This stationary ring is the front half of a crossed roller bearing's inner race: 62 rollers of 1.5 mm on a 30.3 mm circle, centred on the plane of its rear face, the datum, bring 200 N of thrust or side load, and a tilt of 5 N m. From behind, the race's other half enters its bore with a 22.395 x 1.5 mm spigot, and eight M1.6 screws reach 1.6 mm in on a 25.4 mm circle from 11.25 degrees; at 4 mm in front sits a fixed gear with a 22.395 x 2.2 mm spigot, a 23 x 0.5 mm O-ring round it, and on a 26.2 mm circle four M1.6 screws from 0 degrees, eight from 22.5 degrees, and a 1 x 4 mm pin at 45 degrees that stands 1.3 mm up. A rubber lip, 29.1 mm across when free, runs on the ring at 3.3 mm; 3,000 rings are needed a year.

Rollers under load need a hard, ground track, hence 100Cr6. The ring is turned from tube, drilled and tapped while soft; its flank is then hardened, and ground with the faces, the bore and the seal's neck.

The flank is a plain 45-degree cone that starts at the rear face, at the groove's root, so no seam crosses it. One 22.4 mm bore runs right through and centres both spigots on the same axis.

In front of the 30 mm land a 29.4 mm neck bends the rubber lip by 0.15 mm. A step in the front face, 23.9 mm across and 0.38 mm deep, squeezes the O-ring by about a quarter.

The ring is too thin for front and rear threads to stand end to end. They pass side by side, 11.25 degrees apart, with nearly 1 mm of steel between them. The pin's hole is 2.7 mm deep.

CAD program (build123d, mm):

```python
"""Inner ring, front up; its rear face, the datum, lies at z = 4.5."""

from math import radians, sqrt, tan
from build123d import *

FRONT_Z = 11.5
LEAD_IN = 0.3
M1_6 = 1.6
M1_6_CORE = 1.25
DRILL_POINT = 118
SPLINE_W = 3
SPLINE_Z = FRONT_Z - SPLINE_W
SPLINE_PCD = 26.2
SPLINE_PILOT_D = 22.4
BOLTS = 8
SCREWS = 4
HALF_STEP = 180 / BOLTS
GLAND_D, GLAND_DEPTH, GLAND_EDGE = 23.9, 0.38, 0.1  # in the inner ring; the pilot is its inner wall; filled to 69 %
ROLLER_D = 1.5
TRACK_D, TRACK_Z = 30.3, 4.5
TRACK_GAP = 0.3  # between the rings' lands
TRACK_DEPTH = ROLLER_D / sqrt(2)
FLANK = TRACK_DEPTH - TRACK_GAP / 2  # a right-angled raceway's flank, along the axis and across it
INNER_LAND_D = TRACK_D - TRACK_GAP
GLAND_Z = SPLINE_Z - GLAND_DEPTH
NECK_D, NECK_Z = 29.4, 5.9  # the lip seal runs here
INNER_THREAD, INNER_DRILL, INNER_SINK = 2.6, 3.3, 1.7
PIN_D = 1
SPLINE_PIN_Z = 5.8
SPLINE_PIN_ANGLE = 45
REAR_SCREWS, REAR_PCD, REAR_ANGLE = 8, 25.4, HALF_STEP / 2
REAR_THREAD, REAR_DRILL = 2.2, 2.8  # in the inner ring


def turned(*corners, fillets=None):
    """Half the section of a turned piece, from corners (diameter, z) or (diameter, z, chamfer); fillets maps corners to radii."""
    with BuildSketch(Plane.XZ) as section:
        with BuildLine():
            Polyline(*[(d / 2, z) for d, z, *_ in corners], close=True)
        make_face()
        for d, z, size in (corner for corner in corners if len(corner) == 3):
            chamfer(section.vertices().sort_by_distance((d / 2, z, 0))[0], size)
        for (d, z), radius in (fillets or {}).items():
            fillet(section.vertices().sort_by_distance((d / 2, z, 0))[0], radius)
    return section.sketch


def drill_point(d):
    return d / 2 / tan(radians(DRILL_POINT / 2))


def drilled(d, depth):
    """The room that a twist drill leaves under z = 0."""
    with BuildPart() as hole:
        revolve(turned((0, 0), (0, -depth - drill_point(d)), (d, -depth), (d, 0)), Axis.Z)
    return hole.part


core_hole, rear_core_hole = drilled(M1_6_CORE, INNER_DRILL), drilled(M1_6_CORE, REAR_DRILL)
pin_hole = drilled(PIN_D, SPLINE_Z - SPLINE_PIN_Z)
with BuildPart() as ring:
    revolve(turned(
        (SPLINE_PILOT_D, TRACK_Z, LEAD_IN), (INNER_LAND_D, TRACK_Z, FLANK), (INNER_LAND_D, NECK_Z), (NECK_D, NECK_Z),
        (NECK_D, SPLINE_Z, LEAD_IN), (GLAND_D, SPLINE_Z), (GLAND_D, GLAND_Z), (SPLINE_PILOT_D, GLAND_Z, GLAND_EDGE)), Axis.Z)
    for count, start in ((SCREWS, 0), (BOLTS, HALF_STEP)):
        with Locations((0, 0, SPLINE_Z)), PolarLocations(SPLINE_PCD / 2, count, start):
            add(core_hole, mode=Mode.SUBTRACT)
            CounterSinkHole(M1_6 / 2, INNER_SINK / 2, INNER_THREAD, 90)
    with Locations((0, 0, SPLINE_Z)), PolarLocations(SPLINE_PCD / 2, 1, SPLINE_PIN_ANGLE):
        add(pin_hole, mode=Mode.SUBTRACT)
    with Locations((0, 0, TRACK_Z)), PolarLocations(REAR_PCD / 2, REAR_SCREWS, REAR_ANGLE), Locations(Rot(180, 0, 0)):
        add(rear_core_hole, mode=Mode.SUBTRACT)
        CounterSinkHole(M1_6 / 2, INNER_SINK / 2, REAR_THREAD, 90)

result = ring.part
```
